Two of a small quadcopter's four rotors turn anticlockwise, seen from above, and this is their propeller: 100,000 a year. It must lift 13 g at 29,500 rpm for no more than 0.8 mN·m, and survive 38,000 rpm. Its motor's plain 1.0 mm shaft stands 3.9 mm above a fixed cap, which has a 4.4 mm hole round the shaft, and it runs in a foam duct of 46.6 mm that may shift by 2 mm in a knock. Users push it on and pull it off by hand, and find its place by two raised bars on the arm below.

A propeller that users replace and that strikes things should be light and tough, so I mould it in PP. At 40.6 mm across it leaves 3 mm to the duct. Two blades twist from 34 degrees at the root to 15.5 at the tip and are widest, 6.7 mm in plan, at a radius of 12 mm. I expect 0.7 mN·m in a hover.

The tips run at 81 m/s at full speed. An even blade would see 0.5 × 900 × 81² = 3 MPa at its root; the wide middle raises that to about 5 MPa, which is little for PP. The blades are 0.95 mm thick with blunt 0.55 mm edges, so that the mould fills.

The hub's 1.1 mm bore has three crush ribs that leave 0.8 mm and grip the shaft without stretching the hub. The bore is 3.8 mm deep, so the hub stops 0.1 mm above the cap, and its 3.8 mm foot would clear the cap's hole. Two bars on each blade match the arm's.

CAD program (build123d, mm):

```python
"""Propeller B."""

import math
from build123d import *

LEAD_IN = 0.3
PLAY = 0.2  # added to the bore's radius at its mouth, to lead the shaft in
HUB_D, HUB_H, HUB_BORE, HUB_BORE_DEPTH, HUB_FLAT = 4, 6.4, 1.1, 3.8, 1.4
HUB_DIMPLE = (1.3, 0.2)  # in its crown, round the gate
HUB_GRIP, HUB_RIB_D = 0.8, 0.5  # three crush ribs grip the 1 mm shaft without stretching the hub
BLADE_Z, BLADE_T, BLADE_EDGE = 3, 0.95, 0.55
BLADE = [(1, 3, 34), (4, 4.1, 34), (8, 5.8, 30), (12, 6.7, 24), (15.5, 6.3, 20), (18, 5.1, 17.5), (19.6, 3.3, 16), (20.3, 1.4, 15.5)]  # radius, width in plan, angle
MARKS = {"front": 1, "rear": 1, "left": 2, "right": 2}
MARK_SIZE = (0.6, 1.8, 0.2)
MARK_PITCH = 1.2
BLADE_MARK_AT = 5


def tan(degrees):
    return math.tan(math.radians(degrees))


def taper_box(length, width, radius, z0, z1, draft, at=(0, 0)):
    """A block that has its size at z0 and narrows toward z1; a negative draft widens it."""
    with BuildPart() as block:
        for z, less in ((z0, 0), (z1, abs(z1 - z0) * tan(draft))):
            with BuildSketch(Plane.XY.offset(z)), Locations(at):
                if radius:
                    RectangleRounded(length - 2 * less, width - 2 * less, radius - less)
                else:
                    Rectangle(length - 2 * less, width - 2 * less)
        loft(ruled=True)
    return block.part


def taper_pin(d, z0, z1, draft, at=(0, 0)):
    """A round pin that has its size at z0 and narrows toward z1; a negative draft widens it."""
    plane = Plane((at[0], at[1], z0), z_dir=(0, 0, z1 - z0))
    if not draft:
        return Solid.make_cylinder(d / 2, abs(z1 - z0), plane)
    return Solid.make_cone(d / 2, d / 2 - abs(z1 - z0) * tan(draft), abs(z1 - z0), plane)


def crush_ribs(count, grip, d, z0, z1, lead_in, draft=0):
    """Round ribs in a bore that leave the diameter `grip` free at z0, and run to their tapered ends at z1."""
    end = z1 - math.copysign(lead_in, z1 - z0)
    with BuildPart() as ribs:
        with BuildSketch(Plane.XZ):
            Polygon((0, z0), (d / 2, z0), (d / 2 - abs(end - z0) * tan(draft), end), (d / 8, z1), (0, z1), align=None)
        revolve(axis=Axis.Z)
    return [ribs.part.moved(Location(((grip + d) / 2, 0, 0))).rotate(Axis.Z, (k + 0.5) * 360 / count) for k in range(count)]


def hand_marks(count, along):
    """Where the bars stand that tell the two hands apart."""
    return [along + (k - (count - 1) / 2) * MARK_PITCH for k in range(count)]


def blade_section(radius, width, angle):
    """Flat below, arched above, with blunt edges; the leading edge is the high one."""
    def point(y, lift):
        return Vector(radius, y, BLADE_Z + y * tan(angle) + lift)
    slant, half = math.cos(math.radians(angle)), width / 2
    edge = BLADE_EDGE / 2 / slant
    arch = edge + (BLADE_T - BLADE_EDGE) / slant * min(1, width / BLADE[1][1])
    top = Edge.make_spline([point(-half, edge), point(0, arch), point(half, edge)], parameters=[0, 1, 2])
    return Face(Wire([top, *Wire.make_polygon([point(half, edge), point(half, -edge), point(-half, -edge), point(-half, edge)], close=False).edges()]))


marks = MARKS["left"]

dimple, depth = HUB_DIMPLE
with BuildPart() as propeller:
    with BuildSketch(Plane.XZ) as hub:
        Polygon((0, 0), (HUB_D / 2 - 0.1, 0), (HUB_D / 2, 1.5), (HUB_D / 2, HUB_H), (0, HUB_H), align=None)
        fillet(hub.vertices().group_by(Axis.Y)[-1].sort_by(Axis.X)[-1], (HUB_D - HUB_FLAT) / 2)
        Polygon((0, 0), (HUB_BORE / 2 + PLAY, 0), (HUB_BORE / 2, LEAD_IN), (HUB_BORE / 2, HUB_BORE_DEPTH), (0, HUB_BORE_DEPTH), align=None, mode=Mode.SUBTRACT)
    revolve(axis=Axis.Z)
    add(taper_pin(dimple, HUB_H, HUB_H - depth, 15), mode=Mode.SUBTRACT)
    add(crush_ribs(3, HUB_GRIP, HUB_RIB_D, HUB_BORE_DEPTH + 0.5, LEAD_IN + 0.1, 0.4))
    blade = loft([blade_section(*row) for row in BLADE], mode=Mode.PRIVATE)
    bars = [taper_box(*MARK_SIZE[:2], 0, HUB_H, 0, 0, (r, 0)) & blade.moved(Location((0, 0, MARK_SIZE[2]))) for r in hand_marks(marks, BLADE_MARK_AT)]
    add([part.rotate(Axis.Z, turn) for part in (blade, *bars) for turn in (0, 180)])

result = propeller.part
```
